- Keeps two tapered roller bearing cups apart on the output shaft of an oil motor.
- Cups: 68 mm outside, 57.6 mm bore at the faces that look at each other, each nominally 14.5 mm wide. Their widths vary from bearing to bearing.
- Both cups sit in one 67.99 mm bore. Measured from the bore's shoulder, the stack of cup, spacer and cup must end at 33 mm; the next body's stop is at 33.05 mm.
- Axial load through the stack: up to 16 kN. The spacer does not turn.
- Oil flows through the bearings and must pass.
- Needed: 8,000 a year.

Two cups of 14.5 mm leave 4 mm, so that is the nominal width. Because the cups vary, one fixed width would either leave them loose or hold the next body off its face. The spacer is therefore made in several widths and picked to suit each pair; this is the middle one.

It is a plain ring of C45, parted off a tube, with both faces ground parallel so that the cups stay square. The outside is 67.8 mm, which slides into the 67.99 mm bore without a press. The bore is 60 mm, wider than the cups' 57.6 mm, so it does not narrow the oil's way. About 680 mm² of face bears on the cups inside their rounded edges, and 16 kN on that is only 24 MPa. The steel needs no hardening.

CAD program (CadQuery, mm):

```python
"""Bearing spacer."""

import cadquery as cq

BEARING_D = 68
SPACER_W = 4
SPACER_SIZES = (60, BEARING_D - 0.2, SPACER_W)  # the middle one of several widths, picked to suit the two cups


def make_ring(inner_d, outer_d, width):
    return cq.Workplane("XY").circle(outer_d / 2).circle(inner_d / 2).extrude(width)


result = make_ring(*SPACER_SIZES)
```
